- Top plate of a moving carriage: it carries a stepper motor, a distribution box and the end of a drag chain.
- Datum: lead screw's axis x = y = 0, shelf's underside z = 0, y rearward.
- It stands on an upright aluminium plate, 114 mm wide, from y = 14 to 22; its top edge can be tapped.
- Motor: NEMA 23 on top, pilot 38.1 mm, holes on a 47.14 mm square; a 25 mm coupling below.
- Box: 104 × 36 × 48 mm, at the rear, centred on x = 4. Its base has two M4 threads, at x = -38 and 46, y = 138. Three leads rise into its left end at x = -55, y = 128 to 148. Three sensor leads go down near y = 57.
- The chain's bracket hangs from a vertical face at y = 156, by two M4 screws at x = -12 and 10, z = 4.
- A cable clip with an M6 bolt sits on top at x = -49, y = 77.
- A cover's walls pass at x = ±63.5, and a 60 mm motor passes with its axis at y = -65.
- If the limit switch fails, a rising plate strikes the underside at y = -18 with 900 N.
- 150 a year.

The 900 N blow sizes this piece. It tries to lever the shelf off the upright plate, about that plate's rear edge at y = 22. Four M4 screws into the edge, at y = 18, then carry 900 × 40/4/4 = 2.3 kN each, which a strong M4 screw holds.

With 8 mm of aluminium 6061, the section through the screws has 83 mm left beside their holes and the motor's bore, and bends at 32.4 N m × 6/(83 × 8²) = 37 MPa.

The outline is laser-cut, 114 mm wide, from y = -31 to 156. That clears the passing motor by 4 mm. The left rear corner is notched to x = -48, so the chain's leads rise straight into the box. A 25 mm hole lets the sensor leads down, and an M6 thread takes a cable clip.

The 38.2 mm bore that centres the motor is milled, since it keeps the shaft in line with the screw. The rear edge has two M4 threads for the chain's hanger.

CAD program (build123d, mm):

```python
"""Shelf. Here y = 0 lies 35 behind the lead screw's axis: each y is the brief's less 35."""

from build123d import *

UP = (0, 0, 1)
AFT = (0, 1, 0)
HANDS = (-1, 1)  # left, right
BASE = (Align.CENTER, Align.CENTER, Align.MIN)
CUT = Mode.SUBTRACT
LEAD_IN = 0.5
CLEAR = {3: 3.4, 4: 4.5, 5: 5.5, 6: 6.6, 8: 9}  # ISO 273 medium
RAIL_H = 15
BLOCK_H = 28
PLATE_T = 8
CARRIAGE_Y = RAIL_H - BLOCK_H
CARRIAGE_HALF = 57
SCREW_Y = -35
NEMA_PITCH = 47.14
NEMA_PILOT = 38.1
SHELF_FRONT, SHELF_REAR, SHELF_SCREW_XS, SHELF_PORT = -66, 121, (-52, -44, 44, 52), (0, 22)
JUNCTION_AT = (4, 103)
CLIP = (-49, 42)
JUNCTION_XS = (-42, 42)
SHELF_NOTCH = (-48, 82)
HANGER_XS = (-12, 10)


def on(point, way):
    """A place whose z axis points that way."""
    return Location(Plane(point, z_dir=way))


def level(points, z):
    return [(x, y, z) for x, y in points]


def holes(points, facing, d, depth):
    """Plain holes in a face that looks toward facing; a thread is drawn at its major diameter."""
    with Locations(*[on(p, -Vector(facing)) for p in points]):
        Cylinder(d / 2, depth, align=BASE, mode=CUT)


def seats(points, facing, d, depth):
    """Fitting bores, with a lead-in."""
    holes(points, facing, d, depth)
    with Locations(*[on(p, -Vector(facing)) for p in points]):
        Cone(d / 2 + LEAD_IN, d / 2, LEAD_IN, align=BASE, mode=CUT)


def outline(points, radius=0, plane=Plane.XY):
    with BuildSketch(plane) as sketch:
        Polygon(*points, align=None)
        if radius:
            fillet(sketch.vertices(), radius)
    return sketch.sketch


SHELF_SCREWS = [(x, CARRIAGE_Y - PLATE_T / 2) for x in SHELF_SCREW_XS]
JUNCTION_SCREWS = [(JUNCTION_AT[0] + x, JUNCTION_AT[1]) for x in JUNCTION_XS]
NEMA_HOLES = [(i * NEMA_PITCH / 2, k * NEMA_PITCH / 2) for i in HANDS for k in HANDS]

with BuildPart() as shelf:
    half, (x, y) = CARRIAGE_HALF, SHELF_NOTCH  # the chain's leads come up through the notch
    extrude(outline([(-half, SHELF_FRONT), (half, SHELF_FRONT), (half, SHELF_REAR), (x, SHELF_REAR), (x, y), (-half, y)], 3), PLATE_T)
    seats([(0, SCREW_Y, PLATE_T)], UP, NEMA_PILOT + 0.1, PLATE_T)
    holes([(x, SCREW_Y + y, PLATE_T) for x, y in NEMA_HOLES], UP, 4, PLATE_T)
    holes(level(SHELF_SCREWS + JUNCTION_SCREWS, PLATE_T), UP, CLEAR[4], PLATE_T)
    holes(level([SHELF_PORT], PLATE_T), UP, 25, PLATE_T)
    holes(level([CLIP], PLATE_T), UP, 6, PLATE_T)
    holes([(x, SHELF_REAR, PLATE_T / 2) for x in HANGER_XS], AFT, 4, 10)

result = shelf.part
```
